Design the bowl that catches photoresist thrown from a 125 mm wafer in a spin coater. Heights count from the plate it rests on, positions from the spindle axis. The wafer lies at 26 mm and is gripped from the side with tweezers. It sits on a 100 mm disc with its underside at 21.5 mm, on a 40 mm hub that reaches down to 6.5 mm.

A fixed 43.75 mm spigot stands 5 mm high in the centre; its O-ring, 44.6 mm across when free and centred at 2.3 mm, must grip the bowl and let it pull off by hand once the disc and its hub have been lifted away. Nitrogen rises round the hub. The lid stops the spray at the wafer's height and returns it to the bowl; it seats on a bevel from 147.5 to 144.5 mm diameter, 2.5 mm deep. Liquid leaves through a socket in the plate, 60 mm behind the axis, 17 mm wide and 9.5 mm deep. It is washed with isopropanol; 200 a year.

Polypropylene stands up to resist and isopropanol. For 200 a year I turn the bowl from thick stock, mill the underside and the spout that stands out of it off the axis, and mill the basin with the work tilted.

- **Floor:** the whole basin leans 3 degrees, so every part of the floor falls to the spout. The floor is about 2.8 mm thick there and 9 mm opposite. An 8 mm radius at the wall makes wiping easy.
- **Rim:** 22 mm high, 4 mm below the wafer's underside, which leaves room for tweezers. The spray flies over it and is returned by the lid, so the bowl catches resist only with the lid on. A 1 mm rim, rounded at its outer edge, surrounds the lid's bevel.
- **Collar:** a 44 mm bore squeezes the O-ring and leaves 2 mm round the hub for nitrogen. Its mouth opens to 45.2 mm, so the ring enters without being cut. It ends at 19 mm, 2.5 mm under the spinning disc.
- **Spout:** 15 mm outside, 12 mm bore, 8 mm long. It hangs in the socket with 1 mm to spare all round, so the bowl lifts straight out.

The model, in CadQuery:

```python
"""Bowl."""

import math
import cadquery as cq

EDGE, FINE_EDGE = 0.5, 0.3
BOWL_D, BOWL_H, BOWL_WALL, BOWL_LAND, BOWL_BEVEL = 149.5, 22, 2.5, 1, 2.5  # just under 150, to go into the vise
BOWL_BORE, BEVEL_D = BOWL_D - 2 * BOWL_WALL, BOWL_D - 2 * BOWL_LAND
FLOOR_DEPTH, FLOOR_SLOPE, FLOOR_R = 13.5, 3, 8  # the basin leans, so that its whole floor falls to the spout
COLLAR_D, COLLAR_BORE, COLLAR_TOP, COLLAR_R, COLLAR_LEAD = 52, 44, 19, 2, 1
COLLAR_MOUTH_D = COLLAR_BORE + 2 * COLLAR_LEAD * math.tan(math.radians(30))
BEVEL_END_D = BEVEL_D - (BEVEL_D - BOWL_BORE) * (BOWL_H - COLLAR_TOP) / BOWL_BEVEL
SPOUT_D, SPOUT_L = 15, 8
DRAIN_Y = 60
DRAIN_BORE = 12


def taper(d0, z0, d1, z1):
    """A cone that rises from z0 to z1."""
    return cq.Workplane(obj=cq.Solid.makeCone(d0 / 2, d1 / 2, z1 - z0, pnt=cq.Vector(0, 0, z0)))


basin = (
    cq.Workplane("XY", origin=(0, 0, -FLOOR_DEPTH))
    .circle(BOWL_BORE / 2)
    .circle(COLLAR_D / 2)
    .extrude(2 * FLOOR_DEPTH)
    .faces("<Z").edges(cq.selectors.RadiusNthSelector(-1)).fillet(FLOOR_R)
    .faces("<Z").edges(cq.selectors.RadiusNthSelector(0)).fillet(COLLAR_R)
    .rotate((0, 0, 0), (1, 0, 0), -FLOOR_SLOPE)
    .translate((0, 0, BOWL_H - BOWL_BEVEL))
)

spout = cq.Workplane("XY").center(0, DRAIN_Y).circle(SPOUT_D / 2).extrude(-SPOUT_L)

bowl = (
    cq.Workplane("XY")
    .circle(BOWL_D / 2)
    .extrude(BOWL_H)
    .faces("<Z").edges().chamfer(EDGE)
    .faces(">Z").edges().fillet(FINE_EDGE)
    .cut(taper(BEVEL_END_D, COLLAR_TOP, BEVEL_D, BOWL_H))
    .faces("<Z").workplane(origin=(0, 0, 0)).hole(COLLAR_BORE)
    .cut(taper(COLLAR_MOUTH_D, 0, COLLAR_BORE, COLLAR_LEAD))
    .cut(basin)
    .union(spout)
    .faces("<Z").workplane(origin=(0, DRAIN_Y, 0)).hole(DRAIN_BORE)
)

result = bowl
```
